- A boom that carries a welding hose swings on this pin, 90° each way, many times an hour.
- The pin stands upright in a 20.3 mm hole in a 12.7 mm steel plate and is fixed there for good. The plate's top is the datum.
- The boom's hub turns on two dry plastic bushes with a 20 mm bore. Over their 30 mm flanges the hub is 63 mm long, and its middle must lie 67 mm above the datum. Below it a return spring needs free room.
- A bought washer, 30 mm across with an M8 screw, keeps the hub from lifting. The hub must not be pinched.
- Load: 55 N m of tipping moment from boom and spring. When the boom rests on a stop, 1 kN sideways at the hub's middle is added.
- 300 a year.

The bushes fix the journal at 20 mm; it is turned to 19.94 mm so that it runs free. A 31.75 mm collar, 35.5 mm high, carries the lower flange and lifts the hub clear of the spring. 35.5 + 31.5 = 67 mm, as asked.

The journal ends 99 mm above the plate. That is 0.5 mm more than the hub needs, so the washer seats on the pin and not on the bush. The M8 thread is 16 mm deep.

The weakest place is the 20 mm foot just under the collar. There the moment is √(55² + 67²) = 87 N m, or about 110 MPa, just under half of what S235 yields at. Mild steel is therefore enough, and it welds well.

The foot is 20 mm across and stops 2 mm short of the plate's underside, which leaves a step for the weld. All of it is turned from one 31.75 mm bar, whose skin forms the collar. The journal stays unpainted.

The part in OpenSCAD (millimetres):

```openscad
// Pivot pin.

$fn = 96;
eps = 0.5;

PITCH = 1.25;    // M8
TAP_DRILL = 6.8;
DRILL_POINT = tan(20);

MAST_HEAD_T = 12.7;
BOOM_UP = 67;
PIVOT_D = 20;
PIVOT_COLLAR = 31.75;
PIVOT_PLAY = 0.5;
BOOM_HUB_HALF = 30;
PIVOT_BUSH_T = 1.5;
PIVOT_STEP = BOOM_UP - BOOM_HUB_HALF - PIVOT_BUSH_T;
PIVOT_TOP = BOOM_UP + BOOM_HUB_HALF + PIVOT_BUSH_T + PIVOT_PLAY;
PIVOT_CHAMFER = 1;

PIVOT_BOTTOM = 2 - MAST_HEAD_T;
PIVOT_RUNNING_D = PIVOT_D - 0.06;

// Half section (r, z)
PIVOT_PIN_PROFILE = [
    [0, PIVOT_BOTTOM],
    [PIVOT_D / 2 - PIVOT_CHAMFER, PIVOT_BOTTOM],
    [PIVOT_D / 2, PIVOT_BOTTOM + PIVOT_CHAMFER],
    [PIVOT_D / 2, 0],
    [PIVOT_COLLAR / 2, 0],
    [PIVOT_COLLAR / 2, PIVOT_STEP],
    [PIVOT_RUNNING_D / 2, PIVOT_STEP],
    [PIVOT_RUNNING_D / 2, PIVOT_TOP - PIVOT_CHAMFER],
    [PIVOT_RUNNING_D / 2 - PIVOT_CHAMFER, PIVOT_TOP],
    [0, PIVOT_TOP]
];

// Washer screw
PIVOT_THREAD_D = 8;
PIVOT_THREAD_DEPTH = 16;

// A blind tapped hole, down from z = 0: the thread, then its drill with a conical point.
module tapped_hole(d, depth, core, pitch) {
    deep = depth + min(3 * pitch, 3.5);
    rotate_extrude()
        polygon([
            [0, eps],
            [d / 2, eps],
            [d / 2, -depth],
            [core / 2, -depth],
            [core / 2, -deep],
            [0, -deep - DRILL_POINT * core / 2]
        ]);
}

module pin() {
    difference() {
        rotate_extrude()
            polygon(PIVOT_PIN_PROFILE);
        translate([0, 0, PIVOT_TOP])
            tapped_hole(PIVOT_THREAD_D, PIVOT_THREAD_DEPTH, TAP_DRILL, PITCH);
    }
}

pin();
```
